Two flexible circuits, each about 6 mm wide, pass down an arc-shaped slot in an aluminium base, and this part must hold them there and keep dirt off the board below. Its seat runs from radius 22.5 to 30.5 mm and 32° to each side of the slot's middle, with 3.5 mm corners. The seat is 4 mm deep, open underneath, with a shoulder on top. The circuits lie against the inner wall, centred 5 mm either side of the middle. Each should resist a 10 N pull without damage, and the part must come out again for service. The yearly need is 900.

Holding a thin circuit without marking it calls for an even, soft squeeze, so the plug is solid EPDM of 60 Shore A. It needs no screw: it is pressed in from below until it meets the shoulder.

The outline is the seat's own, enlarged by 0.6 mm all round. Across the arc, 9.2 mm of rubber goes into 8 mm, a squeeze of 13%, and the circuits' thickness adds a little. I estimate a grip of 17 N on each circuit, to be tested. The rounded corners grow with the outline, so the plug also presses into the seat's corners and closes the slot.

The thickness is 4 mm, the seat's depth. Rubber keeps its volume: 269 mm² of outline goes into 226 mm², so the pressed plug thickens to about 4.8 mm and bulges out of the seat. Even if all 0.8 mm goes downward, it clears the board, which lies 1.5 mm below the seat. One flat outline with no holes or steps can be cut from sheet with a steel-rule die, which is cheap enough for 900 a year where a mould would not be.

The part in build123d (millimetres):

```python
"""Slot plug."""

from math import cos, radians, sin
from build123d import *

POCKET_R = 3.5  # milled inside corners
FLEX_SLOT_IN, FLEX_SLOT_R, FLEX_SLOT_A, FLEX_SLOT_CORNER = 22.5, 29, 28, 2.2
PLUG_SEAT_R, PLUG_SEAT_A = 30.5, 32  # each arc slot is wider underneath, which leaves a shoulder over its plug
SLOT_PLUG_T, SLOT_PLUG_OVER = 4, 0.6  # solid rubber, 60 Shore A, squeezed 15%: it holds each flexible circuit with 17 N


def polar(r, angle, z=0):
    return Vector(r * cos(radians(angle)), r * sin(radians(angle)), z)


def turned_by(angle, x, y):
    """The point (x, y) of a frame that is turned by angle about z."""
    p = polar(x, angle) + polar(y, angle + 90)
    return p.X, p.Y


def sharp(sketch):
    """The corners of a sketch at which its outline kinks."""
    def kinks(v):
        at = Vector(v)
        ways = [e % (0 if (e @ 0 - at).length < 1e-4 else 1) for e in sketch.edges() if min((e @ 0 - at).length, (e @ 1 - at).length) < 1e-4]
        return len(ways) == 2 and abs(ways[0].dot(ways[1])) < 0.999
    return [v for v in sketch.vertices() if kinks(v)]


def flex_slot(r=FLEX_SLOT_R, half_angle=FLEX_SLOT_A, corner=FLEX_SLOT_CORNER):
    """An arc slot on +x for two flexible circuits."""
    with BuildSketch() as slot:
        Circle(r)
        Circle(FLEX_SLOT_IN, mode=Mode.SUBTRACT)
        Polygon((0, 0), *[turned_by(side * half_angle, 2 * r, 0) for side in (-1, 1)], align=None, mode=Mode.INTERSECT)
        fillet(sharp(slot), corner)
    return slot.sketch


def plug_seat():
    return flex_slot(PLUG_SEAT_R, PLUG_SEAT_A, POCKET_R)


def slot_plug_outline():
    with BuildSketch() as outline:
        add(plug_seat())
        offset(amount=SLOT_PLUG_OVER)
    return outline.sketch


with BuildPart() as plug:
    extrude(slot_plug_outline(), SLOT_PLUG_T)

result = plug.part
```
